On each side of a spraying drone, one bracket joins two legs, two cross bars and a folding spray boom. x is outward from the centre plane, y lengthwise, z up from the ground, in mm.

- Legs: 19.05 tubes at y = ±62. Their axes pass x = 279, z = 17 and lean 23° inward going up. Each is free from 44 to 190 along its axis from that point, and has a cross hole for an M4 bolt at 165, square to y.
- Cross bars: 19.05 tubes along x at y = ±62, z = 120, ending at x = 208, each with an upright M4 bolt at x = 192.
- Boom: pivots on an M5 bolt along y at x = 262, z = 156. Its root is 26 wide, reaches 13 above and below the axis, and has a 1.5 washer on each side. It must stop at 6° above level and again 90° higher.
- Loads: 76 N down on the open boom, 943 from the pivot, at which the drone tips over with a full tank; 300 N down from each bar's end in a hard landing.
- Outdoors, with crop chemicals. 200 a year.

Tubes meet here at three different angles, which would mean many set-ups on a mill, and 200 a year don't pay for a mould. Printing in PA12 powder makes it in one piece.

The boom gives 76 N × 943 mm = 72 N m about the pivot. The open boom lies on the fork's 7 mm floor, which reaches 34 mm out, so the stop takes about 2,110 N. A back wall, also 7 mm, stops the raised boom. The fork is 29 mm wide inside, for the root and both washers, between 5 mm cheeks.

The floor falls inward by the boom's 6°. Without an outlet, the pocket between the back wall and the bridge would hold some 12 ml of rain and spray, and a little more would stand in the fork. So the floor has two 5 mm drain holes, one on each side of the back wall, each at the low end of its space.

From the fork the moment goes as twist into a bridge between the legs, half to each side. At 20 × 28 mm with 2 mm walls it sees about 20 MPa of shear, where printed PA12 bears about 28. The hollow opens into the leg sockets, so loose powder gets out.

Each leg socket is 48 mm long and cross-bolted. Two ears with shallow saddles, 8.5 mm thick at the bolt, take the bars' 300 N each.

The model, in CadQuery:

```python
"""Boom bracket. Bridges the two legs of a side; carries the boom's fork and the ends of both cross bars. Its origin is the boom's pivot, and x runs along the open boom, 6° above level."""

import cadquery as cq

SLIP = 0.3  # printed sockets over tubes
CLEAR = {3: 3.4, 4: 4.5, 5: 5.5}  # clearance holes
TUBE_D = 19.05
TRACK, LEG_Y, SPLAY = 558, 62, 23
FOAM_D = 34
SKID_Z = FOAM_D / 2
FITTING_D, FITTING_FLATS = 26, 24
BRACKET_FROM, BRACKET_TO, BRACKET_BOLT = 131, 179, 165
BRIDGE, BRIDGE_WALL = (20, 28), 2  # a hollow beam: it bears 76 N on the boom's tip, at which the aircraft tips with a full tank
BAR_Z, BAR_L, BAR_BOLTS, EAR_W, EAR_TOP = 120, 416, 384, 22, 138
BOOM_X = 262
BOOM_Z = 156
BOOM_RISE = 6
BOOM_NECK = 34
CHEEK_T, FORK_WALL, FORK_TOP = 5, 7, 30
DRAIN_D, DRAINS = 5, (-10, -26)  # through the floor, at the low ends of the fork and of the pocket behind its back wall
FRICTION_WASHER = (25, 5.3, 1.5)
TO_X = cq.Location((0, 0, 0), (0, 1, 0), 90)
TO_Y = cq.Location((0, 0, 0), (1, 0, 0), -90)
LEANING = cq.Location((TRACK / 2, 0, SKID_Z), (0, 1, 0), -SPLAY)
BOOM_PIVOT = cq.Location((BOOM_X, 0, BOOM_Z), (0, 1, 0), -BOOM_RISE)


def at(frame, x=0, y=0, z=0):
    """A workplane at a point of a frame."""
    return cq.Workplane(cq.Plane(frame * cq.Location((x, y, z))))


def fitting(plane, length):
    """A printed socket's outside: round, with two flats for the cross bolt."""
    flats = cq.Workplane(plane).rect(FITTING_FLATS, FITTING_D + 1).extrude(length)
    return cq.Workplane(plane).circle(FITTING_D / 2).extrude(length).intersect(flats)


def lead_in(d):
    """The cone at a socket's mouth, z pointing out of it."""
    return cq.Solid.makeCone(d / 2, d / 2 + 0.6, 0.6, cq.Vector(0, 0, -0.6), cq.Vector(0, 0, 1))


def beam(plane, inset):
    """The bridge's outside, or its hollow."""
    section = cq.Sketch().rect(BRIDGE[0] - 2 * inset, BRIDGE[1] - 2 * inset).vertices().fillet(5 - inset)
    return cq.Workplane(plane).placeSketch(section).extrude(LEG_Y, both=True)


here = BOOM_PIVOT.inverse
legs = here * LEANING
bore, half, gap = TUBE_D + SLIP, FITTING_D / 2, FITTING_D / 2 + FRICTION_WASHER[2]

# the fork, and the pocket behind its back wall
piece = (
    cq.Workplane("XZ")
    .polyline([(-34, -half - FORK_WALL), (BOOM_NECK, -half - FORK_WALL), (BOOM_NECK, -8), (10, 13), (-8, FORK_TOP), (-half - FORK_WALL, FORK_TOP), (-45, 20)])
    .close()
    .extrude(gap + CHEEK_T, both=True)
)
piece = piece.cut(
    cq.Workplane("XY", origin=(-half, 0, -half)).box(60, 2 * gap, 60, centered=(False, True, False))
)
piece = piece.cut(
    cq.Workplane("XZ")
    .polyline([(-half - FORK_WALL, -half), (-half - FORK_WALL, FORK_TOP), (-41, FORK_TOP), (-29, -half)])
    .close()
    .extrude(gap, both=True)
)

# the legs' sockets and the bridge between them
for y in (-LEG_Y, LEG_Y):
    socket = cq.Plane(legs * cq.Location((0, y, BRACKET_FROM)))
    piece = piece.union(fitting(socket, BRACKET_TO - BRACKET_FROM))
across = cq.Plane(legs * cq.Location((0, 0, (BRACKET_FROM + BRACKET_TO) / 2)) * TO_Y)
piece = piece.union(beam(across, 0)).cut(beam(across, BRIDGE_WALL))

# the boom's bolt and the drains
piece = piece.cut(cq.Workplane("XZ").circle(CLEAR[5] / 2).extrude(25, both=True))
piece = piece.cut(
    cq.Workplane("XY", origin=(0, 0, -half))
    .pushPoints([(x, 0) for x in DRAINS])
    .circle(DRAIN_D / 2)
    .extrude(-(FORK_WALL + 1))
)

# the ears over the cross bars, and the bores
for y in (-LEG_Y, LEG_Y):
    piece = piece.union(
        at(here, BAR_BOLTS / 2 - 10, y, BAR_Z + 5)
        .box(BAR_L / 2 - BAR_BOLTS / 2 + 10, EAR_W, EAR_TOP - BAR_Z - 5, centered=(False, True, False))
    )
    piece = piece.union(
        at(here, BAR_L / 2 - 8, y, EAR_TOP + 10 - 18)
        .box(20, EAR_W - 4, 18, centered=(False, True, False))
    )
    bar_end = here * cq.Location((BAR_L / 2 + 1, y, BAR_Z)) * TO_X
    piece = piece.cut(at(bar_end).circle(TUBE_D / 2).extrude(-40))
    piece = piece.cut(at(here, BAR_BOLTS / 2, y, BAR_Z).circle(CLEAR[4] / 2).extrude(20, both=True))

    mouth = legs * cq.Location((0, y, BRACKET_TO))
    piece = piece.cut(at(mouth).circle(bore / 2).extrude(100, both=True))
    piece = piece.cut(cq.Workplane(obj=lead_in(bore).moved(mouth)))
    cross_bolt = legs * cq.Location((0, y, BRACKET_BOLT)) * TO_X
    piece = piece.cut(at(cross_bolt).circle(CLEAR[4] / 2).extrude(15, both=True))

result = piece
```
